We need the driving body of a keyless drill chuck, 6,000 a year. Distances run forward from the arbor's large end.

- Arbor: DIN 238 B12, 12.065 mm at 0, taper 1:20.047, 18.5 long.
- Sleeve: turns on the body; bore 28 H6, rear end at 12.0, outside 36. When loose it moves back 0.5.
- Balls: 24 of 3.5 mm on a 28 circle at 30.1, running in the sleeve too. They press the body forward at 45 degrees with 17 kN, and enter from the side with the sleeve back.
- Pressure screw: M8 x 1 left-hand, stem 25.7 long, 6.6 neck flaring into the head at radius 3. The head's rear face travels from 59.6 to 44.9 and must stop there.
- Jaw guide: ring 28 outside, 19.5 inside, rear end at 40.0, moving back 0.5.

Hand torque reaches 10 Nm, sometimes through a 6 mm bar. Maximum diameter 45. Indoors, oily.

The ball track must be hard and the thread tough, so I turn the body from 16MnCr5 and case-harden it with the thread protected. Journals, track and taper are then ground, and the outside is blackened.

The journals are 27.97 mm, which leaves 0.03 mm of play. An undercut at the ring lets the grinding wheel run out, and a 26 mm waist holds grease. The track has radius 1.8 mm. Its front flank carries the thrust; the idle rear side is 0.5 mm wider, so the balls can follow the sleeve back.

An 18 mm boss, 5.5 mm long, reaches into the guide's ring. It stops the screw's head and keeps 8 mm of full thread engaged at the far end of travel. A countersink of 12.6 mm takes the neck's flare. Fully back, the stem ends 0.7 mm short of the arbor.

The holding ring is 39.8 x 11.5 mm, knurled, with a 6 mm hole for the bar.

The part in FreeCAD (millimetres):

```python
"""Body. z runs back from its front face, which lies 44.9 ahead of the arbor's large end."""

import FreeCAD as App
import Part
from FreeCAD import Vector
from math import acos, cos, degrees, radians, sin

OPEN_LENGTH, JAW_OUT = 79.5, 6.6
STROKE = 14.7  # for shanks from 0.3 to 10: the jaws open to 10.9, or 10.1 with all play against them
THREAD_D = 8
BORE_D = 28  # the sleeve's bore, and the circle of the balls
BALL_D = 3.5
RACE_R, CONTACT_ANGLE = 1.8, 45
RACE_SHIFT = (RACE_R - BALL_D / 2) * cos(radians(CONTACT_ANGLE))
END_FLOAT = 0.5  # with the jaws loose, the sleeve goes back to the ring; only there can balls pass in or out
EDGE, FINE_EDGE = 0.3, 0.2
KNURL_TEETH, KNURL_ROW = 90, 0.7
KNURL_CREST, KNURL_ROOT = 0.01, 0.35  # under the turned diameter
JAW_L = 22
HEAD_H = 9
LIP_H = 2
TEE_H = 2.5
UNDERCUT_D = 6.6
UNDERCUT_R = 3
SINK_DEPTH = (UNDERCUT_D - THREAD_D) / 2 + UNDERCUT_R  # the body's countersink takes that flare when the jaws are open
SCREW_Z = JAW_L - TEE_H - LIP_H
SLEEVE_L = 67.5
PLUG_Z = 48
FILL_AHEAD = 1.4
RACE_Z = PLUG_Z + FILL_AHEAD
BODY_Z = SCREW_Z + HEAD_H + STROKE
BODY_L = JAW_OUT + OPEN_LENGTH - BODY_Z
BOSS_D, BOSS_L, BOSS_ROOT = 18, 5.5, 0.6  # carries the thread forward inside the guide's closed ring
RING_D, RING_EDGE = 39.8, 0.8  # diamond knurl
RING_Z = JAW_OUT + SLEEVE_L + END_FLOAT - BODY_Z
BAR_D = 6
BAR_Z = (RING_Z + BODY_L) / 2
BAR_DEPTH, BAR_POINT = 6.2, 1.8
JOURNAL_D = BORE_D - 0.03
BODY_RACE_Z = JAW_OUT + RACE_Z - BODY_Z
WAIST_D, WAIST_FROM, WAIST_TO, WAIST_RAMP = 26, 19.5, 25.5, 2.5  # relief that holds grease
RUNOUT_R, RUNOUT_DEPTH, RUNOUT_FLAT, RUNOUT_L = 0.6, 0.3, 1.4, 2.5  # DIN 509 E undercut for the grinding wheel
SOCKET_D, SOCKET_TAPER, SOCKET_L = 12.065, 1 / 20.047, 19  # DIN 238 B12, for an arbor 18.5 long
SOCKET_END_D, SOCKET_Z = SOCKET_D - SOCKET_L * SOCKET_TAPER, BODY_L - SOCKET_L
RELIEF_D, RELIEF_L = 12, 2.5  # at the socket's floor
BOSS = [(BOSS_D / 2 - EDGE, 0), (BOSS_D / 2, EDGE), (BOSS_D / 2, BOSS_L - BOSS_ROOT),
        (BOSS_D / 2 + BOSS_ROOT, BOSS_L), (JOURNAL_D / 2 - EDGE, BOSS_L)]
WAIST = [(JOURNAL_D / 2, WAIST_FROM), (WAIST_D / 2, WAIST_FROM + WAIST_RAMP),
         (WAIST_D / 2, WAIST_TO - WAIST_RAMP), (JOURNAL_D / 2, WAIST_TO)]
RUNOUT = [(JOURNAL_D / 2, RING_Z - RUNOUT_L), (JOURNAL_D / 2 - RUNOUT_DEPTH, RING_Z - RUNOUT_FLAT),
          (JOURNAL_D / 2 - RUNOUT_DEPTH, RING_Z)]
RING = [(RING_D / 2 - RING_EDGE, RING_Z), (RING_D / 2, RING_Z + RING_EDGE),
        (RING_D / 2, BODY_L - RING_EDGE), (RING_D / 2 - RING_EDGE, BODY_L)]
SOCKET = [(SOCKET_D / 2 + EDGE, BODY_L), (SOCKET_D / 2 - EDGE * SOCKET_TAPER / 2, BODY_L - EDGE),
          (SOCKET_END_D / 2, SOCKET_Z), (RELIEF_D / 2, SOCKET_Z),
          (RELIEF_D / 2, SOCKET_Z - RELIEF_L), (THREAD_D / 2, SOCKET_Z - RELIEF_L)]  # B12 socket and its relief


def polar(angle, r=1, z=0):
    return Vector(r * cos(radians(angle)), r * sin(radians(angle)), z)


def lines(*points):
    """Straight edges through points (x, z) of the XZ plane."""
    return Part.makePolygon([Vector(x, 0, z) for x, z in points]).Edges


def on_arc(x, z, r, angle):
    return x + r * cos(radians(angle)), z + r * sin(radians(angle))


def arc(x, z, r, start, end):
    """An arc about (x, z) in the XZ plane."""
    points = [on_arc(x, z, r, angle) for angle in (start, (start + end) / 2, end)]
    return Part.Arc(*[Vector(px, 0, pz) for px, pz in points]).toShape()


def knurl_grooves(d, start, end):
    """What the knurling wheels press out of diameter d: a ring lined with diamonds, which runs on past both ends."""
    rows = round((end - start) / KNURL_ROW) + 2
    bottom = (start + end - rows * KNURL_ROW) / 2

    def point(column, row):
        depth = KNURL_ROOT if (column + row) % 2 else KNURL_CREST
        return polar(column * 180 / KNURL_TEETH, d / 2 - depth, bottom + row * KNURL_ROW)

    def polygon(points):
        return Part.Face(Part.makePolygon(points + points[:1]))

    lining = [polygon([point(column, row), point(column + side, row), point(column, row + up)])
              for row in range(rows + 1) for column in range(row % 2, 2 * KNURL_TEETH, 2)
              for side in (-1, 1) for up in (-1, 1) if 0 <= row + up <= rows]
    rims = [Part.makeCircle(d / 2 + 1, Vector(0, 0, bottom + row * KNURL_ROW)) for row in (0, rows)]
    ends = []
    for rim, row in zip(rims, (0, rows)):
        inside = polygon([point(k, row) for k in range(2 * KNURL_TEETH)])
        ends += Part.Face(Part.Wire([rim])).cut(inside).Faces
    skin = Part.makeCompound([*lining, *ends, rims[0].extrude(Vector(0, 0, rows * KNURL_ROW))])
    skin.sewShape()
    return Part.Solid(skin.Shells[0])


# inner ball track, wider on its idle side
race_x = BORE_D / 2 + RACE_SHIFT
race_end = BODY_RACE_Z + END_FLOAT
mouth = degrees(acos((JOURNAL_D / 2 - race_x) / RACE_R))
mouth_z = BODY_RACE_Z - RACE_R * sin(radians(mouth))
roll_in = -mouth - degrees(FINE_EDGE / RACE_R)  # the balls roll in over this chamfer

# undercut fillet
runout_x, runout_z = RUNOUT[-1][0] + RUNOUT_R, RING_Z - RUNOUT_R

wall = Part.Wire([
    *lines((THREAD_D / 2 + SINK_DEPTH, 0), *BOSS, (JOURNAL_D / 2, BOSS_L + EDGE),
           (JOURNAL_D / 2, mouth_z - FINE_EDGE), on_arc(race_x, BODY_RACE_Z, RACE_R, roll_in)),
    arc(race_x, BODY_RACE_Z, RACE_R, roll_in, -180),
    *lines((race_x - RACE_R, BODY_RACE_Z), (race_x - RACE_R, race_end)),
    arc(race_x, race_end, RACE_R, 180, mouth),
    *lines(on_arc(race_x, race_end, RACE_R, mouth), *WAIST, *RUNOUT[:2], (RUNOUT[-1][0], runout_z)),
    arc(runout_x, runout_z, RUNOUT_R, 180, 90),
    *lines((runout_x, RING_Z), *RING, *SOCKET, (THREAD_D / 2, SINK_DEPTH), (THREAD_D / 2 + SINK_DEPTH, 0)),
])
body = Part.Face(wall).revolve(Vector(0, 0, 0), Vector(0, 0, 1), 360)

# for a tommy bar
bar_x = RING_D / 2 - BAR_DEPTH
body = body.cut(Part.makeCylinder(BAR_D / 2, BAR_DEPTH + 1, Vector(bar_x, 0, BAR_Z), Vector(1, 0, 0)))
body = body.cut(Part.makeCone(0, BAR_D / 2, BAR_POINT, Vector(bar_x - BAR_POINT, 0, BAR_Z), Vector(1, 0, 0)))

body = body.cut(knurl_grooves(RING_D, RING_Z + RING_EDGE, BODY_L - RING_EDGE))

result = body
Part.show(result)
```
